The rear housing of a toy robot's control unit stands upright in the torso and ties the chassis sides together. Its datum is the middle of the front seam, with depths counted backward. A front cover of 31.8 × 79.8 mm and a board of 28.6 × 76.6 mm meet it there; two 2.2 mm tapping screws enter 7.1 mm deep, 30.7 mm above and 35.4 mm below the middle. Three AA cells, at most 14.5 × 50.5 mm, load from behind, each pressed endwise with 5 N between 6 mm wide contacts whose spring clips gape 1.44 mm. Wires link the cells behind the board. The legs of five sockets stick out behind it too, in rows 35.6 mm above and 27.2 and 36.0 mm below the middle, and need 1.4 mm of depth. Side bricks hold on by 4.96 mm snap pins on an 8 mm grid, 3.8 and 11.8 mm deep, whose lips catch 7.0 mm in. The back, 32 mm deep, takes a door 74.6 mm long and 1.3 mm thick, with an 8 mm wide toe below and an M2 screw 34.3 mm above the middle, opened often; a washer of 4.5 × 0.5 mm between door and pillar keeps the screw in the door. 60,000 a year.

Three cells abreast would need 43.5 mm, so they nest in a triangle: one axis 10.6 mm deep in the middle, two 23.2 mm deep at 7.35 mm to each side. The axes are then at least 14.58 mm apart, just clear of a 14.5 mm cell.

The piece is moulded in ABS. Slides form the long sides, which therefore need no draft and sit flat against the bricks. Each side has 18 pin holes in two rows, with slots behind them where the lips spring open.

The bay's end walls are 1.5 mm thick, so they spread the 1.44 mm clips and hold them. A channel under the board leads the linking wires through both walls.

Board screws cut into plain plastic pillars. The door's screw is used often, so its pillar takes a 3 mm brass insert in a 2.92 mm hole. A window 8.4 mm wide in the lower end wall receives the toe; it lies across the mould's opening, so a third, small slide forms it.

The part in build123d (millimetres):

```python
"""Hub body. The battery bay between two rails of pin holes; each end has its pillars and a way for the wires. Slides form the long sides, which need no draft.

It is drawn lying on its back: the front seam at z = 0, depths toward -z, the robot's top toward +y. Floor, shelf and lowest cell are named as the bay looks with its opening up."""

import math
from build123d import *

PITCH = 8
PLATE = 3.2  # one level
PLAY = 0.1  # each side of a brick stands back from the grid
SOCKET = 4.8  # width of the web that joins the door's pillar to the end wall
WALL = 1.5
RIB = 1
DRAFT = 0.6
HOLE_D = 4.88
SINK_D = 6.2
SINK_H = 0.8
HOLE_LAND = 2.8  # the length of a hole that has no draft
BARREL_D = 6.8  # wall round a pin hole
PIN_REACH = 7.7  # how far a pin enters each hole
LIP_ROOM = (5.8, 1.2)  # width and length that are left free behind a hole
PIN_SEAT = PITCH - 2 * PLAY - SINK_H  # from a face to the edge behind which the lips catch
SHELL = 1.3
SCREW_L = 9.5
SCREW_PILOT = 1.7
SCREW_CLEAR = 2.4
SCREW_BOSS = 4.4
SCREW_HEAD = (4.2, 1.8)
SCREW_SEAT = 1.2  # plastic under a screw's head
HUB_SIZE = (4, 10)  # studs
HUB_BACK = 10 * PLATE
HUB_HOLES = (-3.8, -11.8)
HUB_RAIL_SLOT = (1.3, 10.5)  # width, depth
HUB_CORNER_CORE = (2.4, 13)
HUB_END_WALL = 2.4
HUB_PILLARS = [(0, 30.7), (0, -35.4)]
HUB_PORTS = {"left eye": (8.7, -35.5, 5), "right eye": (-8.7, -35.5, 5), "wheels": (0, -26.7, 4)}  # x, y, poles
HUB_TOP_PORTS = {"colour": (-3.6, 5), "neck": (5.6, 2)}  # x, poles
HUB_TOP_MOUTH = 40.1
LEG_ROOM = (2.6, 1.4)  # width and depth left under the legs of a socket
PORT_PLAY = 0.4
CELL_SPOTS = [(0, -10.6), (7.35, -23.2), (-7.35, -23.2)]  # x, z
CELL_ROOM = 7.45  # from a cell's axis to the floor under it
BAY_L = 54.6
BAY_W = 29.8
BAY_WALL = 1.5
TROUGH_W = 15.2  # for the lowest cell
CONTACT = (6, 0.15, 0.6)  # width, thickness, bend radius
CONTACT_RISE = 7.1  # from a cell's axis to the crown of its contact
CONTACT_TAG = 4
CONTACT_PLATE = 10
DOOR_TOE = (8, 2.1, 2.4)  # width, reach beyond the door, height of its window
DOOR_SCREW_SPOT = (0, 34.3)
DOOR_SCREW = (2, 6, 4, 1.6)  # ISO 7045 M2 x 6: diameter, length, diameter and height of the head
DOOR_WASHER = (1.94, 4.5, 0.5)  # bore, outside, thickness: it grips the thread and keeps the screw in the door
INSERT = (3, 4)  # brass, M2: diameter, length
INSERT_GRIP = 0.08
DOOR_PILLAR_D = 6.8
POLE = 1.5
TOP_LEGS = 0.45  # from the socket's middle
SIDE_LEGS = 4.5  # from its mouth
LOW = (Align.CENTER, Align.CENTER, Align.MIN)


def span(studs):
    return studs * PITCH - 2 * PLAY


def row(count):
    return [(k - (count - 1) / 2) * PITCH for k in range(count)]


def rectangle(wide, long, radius=0, at=(0, 0)):
    with BuildSketch() as outline:
        with Locations(at):
            RectangleRounded(wide, long, radius) if radius else Rectangle(wide, long)
    return outline.sketch


def circles(diameter, spots=((0, 0),)):
    with BuildSketch() as outline:
        with Locations(*spots):
            Circle(diameter / 2)
    return outline.sketch


def polygon(corners):
    area = sum(a[0] * b[1] - b[0] * a[1] for a, b in zip(corners, [*corners[1:], corners[0]]))
    with BuildSketch() as outline:
        Polygon(*(corners if area > 0 else corners[::-1]), align=None)
    return outline.sketch


def pull(outline, start, end, draft=0, mode=Mode.ADD):
    """Extrudes an outline from one height to another; with draft it narrows on the way."""
    way = math.copysign(1, end - start)
    for face in outline.faces():
        face = face if face.normal_at().Z * way > 0 else -face
        extrude(Pos(0, 0, start) * face, abs(end - start), taper=draft, mode=mode)


def across(profile, mode=Mode.INTERSECT):
    """Runs a side view, drawn in y and z, right through the piece."""
    extrude(Plane.YZ * profile, 10 * PITCH, both=True, mode=mode)


def pin_holes(plane, spots, depth, through=False):
    """Standard pin holes, sunk at the mouth, from a plane inward."""
    waist = (depth - HOLE_LAND) / (2 if through else 1)
    flare = (waist - SINK_H) * math.tan(math.radians(DRAFT))
    mouth = [(SINK_D / 2, 0), (SINK_D / 2 - PLAY / 2, -SINK_H), (HOLE_D / 2 + flare, -SINK_H), (HOLE_D / 2, -waist)]
    far = [(r, -depth - z) for r, z in mouth[::-1]] if through else [(HOLE_D / 2, -depth)]
    with BuildPart() as core:
        revolve(Plane.XZ * polygon([(0, 0), *mouth, *far, (0, -depth)]))
    add([plane.location * Pos(x, y) * core.part for x, y in spots], mode=Mode.SUBTRACT)


def hub_plan():
    return rectangle(*map(span, HUB_SIZE))


def hub_rows():
    return row(HUB_SIZE[1] - 1)


def toe_window():
    """The window for the door's toe in the lower end wall; it is high enough for the toe to swing."""
    wide, _, high = DOOR_TOE
    with BuildPart() as window:
        with Locations((0, (HUB_END_WALL - span(HUB_SIZE[1])) / 2, SHELL - PLAY - HUB_BACK)):
            Box(wide + PORT_PLAY, HUB_END_WALL + 2 * PLAY, high, align=LOW)
    return window.part


def leg_rooms():
    """The pockets in the hub body's seam that take the legs of the sockets."""
    rows = [(x, y - TOP_LEGS, poles) for x, y, poles in HUB_PORTS.values()] + [(x, HUB_TOP_MOUTH - SIDE_LEGS, poles) for x, poles in HUB_TOP_PORTS.values()]
    with BuildPart() as rooms:
        for x, y, poles in rows:
            pull(rectangle(poles * POLE + RIB, LEG_ROOM[0], at=(x, y)), 0, -LEG_ROOM[1])
    return rooms.solids()


def link_room():
    """The channel behind the board, through both end walls of the bay, for the wires that link the cells."""
    with BuildPart() as room:
        pull(rectangle(TROUGH_W - 2 * SHELL, BAY_L + 2 * BAY_WALL + RIB), 0, CELL_SPOTS[0][1] + CELL_ROOM + SHELL)
    return room.part


def door_seat():
    """Height of the pillar's top under the door's screw."""
    return SCREW_HEAD[1] + SCREW_SEAT + DOOR_WASHER[2] - HUB_BACK


back, half, outer, trough = SHELL - HUB_BACK, span(HUB_SIZE[0]) / 2, span(HUB_SIZE[1]) / 2, TROUGH_W / 2
floor, shelf = [z + CELL_ROOM for _, z in CELL_SPOTS[:2]]
end, inner, narrow = BAY_L / 2 + BAY_WALL, outer - HUB_END_WALL, outer - HUB_BACK * math.tan(math.radians(DRAFT))
rail, core = HUB_HOLES[1] - BARREL_D / 2, PIN_SEAT - SHELL - RIB
with BuildPart() as piece:
    pull(hub_plan(), 0, -HUB_BACK)
    across(polygon([(outer, 0), (-outer, 0), (-narrow, -HUB_BACK), (narrow, -HUB_BACK)]))
    pull(rectangle(2 * half, 2 * inner), -HUB_BACK, back, mode=Mode.SUBTRACT)
    pull(rectangle(BAY_W, BAY_L), back, shelf, DRAFT, Mode.SUBTRACT)
    pull(rectangle(2 * trough, BAY_L - RIB / 2), shelf, floor, DRAFT, Mode.SUBTRACT)
    add(link_room(), mode=Mode.SUBTRACT)
    for way in (1, -1):
        middle = (0, way * (end + inner) / 2)
        pull(rectangle(BAY_W, inner - end, at=middle), back, rail, DRAFT, Mode.SUBTRACT)
        pull(rectangle(2 * trough - RIB, inner - end - RIB / 2, at=middle), rail, 0, DRAFT, Mode.SUBTRACT)
        for y, wide, deep in [(y, *HUB_RAIL_SLOT) for y in row(HUB_SIZE[1] - 2)] + [(y * (inner - RIB / 2), *HUB_CORNER_CORE) for y in (1, -1)]:
            pull(rectangle(core, wide, at=(way * (half - SHELL - core / 2), y)), 0, -deep, DRAFT, Mode.SUBTRACT)
        for y in hub_rows():
            more, mouth, foot = (RIB, rail, 0) if abs(y) > end else (4 * PLAY, shelf, -RIB)
            deep = half - PIN_SEAT - trough + more
            pull(rectangle(deep, LIP_ROOM[0], at=(way * (half - PIN_SEAT + PLAY - deep / 2), y)), mouth, foot, DRAFT, Mode.SUBTRACT)
        pin_holes(Plane((way * half, 0, 0), (0, 1, 0), (way, 0, 0)), [(y, way * z) for y in hub_rows() for z in HUB_HOLES], PIN_REACH)
    for x, z in CELL_SPOTS:
        seat, wide = z - CONTACT_RISE + CONTACT[2], CONTACT[0] + (RIB / 2 if x else 2 * RIB)
        pull(rectangle(wide, 2 * (end + RIB), at=(x, 0)), seat, back, -DRAFT, Mode.SUBTRACT)
        if not x:
            pull(rectangle(wide - RIB, BAY_L), seat, seat + CONTACT_PLATE + RIB, DRAFT, Mode.SUBTRACT)
            for way in (1, -1):
                pull(rectangle(wide - RIB, RIB, at=(0, way * (end + RIB / 2))), seat, seat + CONTACT_TAG + RIB, DRAFT, Mode.SUBTRACT)

    # Pillars of the board, each joined to the nearer wall
    for (x, y), wall in zip(HUB_PILLARS, (end - RIB / 2, -inner - RIB / 2)):
        pull(circles(SCREW_BOSS + 2 * PLAY, [(x, y)]) + rectangle(SCREW_BOSS, abs(wall - y), at=(x, (wall + y) / 2)), 0, -SCREW_L - RIB / 2, DRAFT)
    # Pillar of the door, with the seats of its washer and its insert; it is cored from the seam
    (x, y), top = DOOR_SCREW_SPOT, door_seat()
    brim = top - DOOR_WASHER[2] / 2
    pull(circles(DOOR_PILLAR_D, [(x, y)]) + rectangle(SOCKET, PITCH / 2, at=(x, y + PITCH / 4)), 0, brim, DRAFT)
    pull(circles(DOOR_WASHER[1] + 2 * PLAY, [(x, y)]), brim, top, mode=Mode.SUBTRACT)
    pull(circles(INSERT[0] - INSERT_GRIP, [(x, y)]), top, top + INSERT[1], mode=Mode.SUBTRACT)
    pull(circles(SCREW_CLEAR, [(x, y)]), top, top + DOOR_SCREW[1], mode=Mode.SUBTRACT)
    pull(circles(INSERT[0], [(x, y)]), 0, top + DOOR_SCREW[1] + WALL, DRAFT, Mode.SUBTRACT)
    pull(circles(SCREW_PILOT + PLAY, HUB_PILLARS), 0, RIB - SCREW_L, DRAFT, Mode.SUBTRACT)
    add([toe_window(), *leg_rooms()], mode=Mode.SUBTRACT)

result = piece.part
```
